When a hoist rope goes slack it can climb out of its sheave. I want a keeper across the groove's mouth to prevent that.

The sheave's rim is 490 mm in diameter and the rope 22 mm. The sheave turns between two fork plates of S355, 20 thick, whose inner faces are 84 apart. Each plate has an ear, 40 wide at its tip; the keeper's axis goes through the middle of the ears, 257 mm from the sheave's axis. It can be welded to the plates before the sheave goes in.

In normal running nothing touches it. A slack rope may slap or rub against it. It must not touch the rim. Outdoor use, painted with the forks. 1,800 a year.

What counts is the gap to the rim: far smaller than the rope, yet never closed. With its axis 257 mm out and the rim at 245, a round bar of 16 mm leaves 4 mm. A 22 mm rope can't pass that, and the sheave still runs free with some error in the welding.

Round stock is right because a slack rope that rubs on it meets no edge. It also fits the 40 mm ear with 12 mm to spare on each side for a weld all round.

The length is 84, the clear width of the fork, so the bar stands between the plates and also spaces them at the ears. It is S355 bar like the forks, sawn to length and not machined. It stays in place when the sheave is changed, since the sheave comes out away from it once the pin is drawn.

CAD program (CadQuery, mm):

```python
"""Rope guard."""

import cadquery as cq

SHEAVE_W = 80
FORK_GAP = SHEAVE_W + 4
GUARD_BAR = 16


def make_rope_guard():
    return cq.Workplane("XY").circle(GUARD_BAR / 2).extrude(FORK_GAP / 2, both=True)


result = make_rope_guard()
```
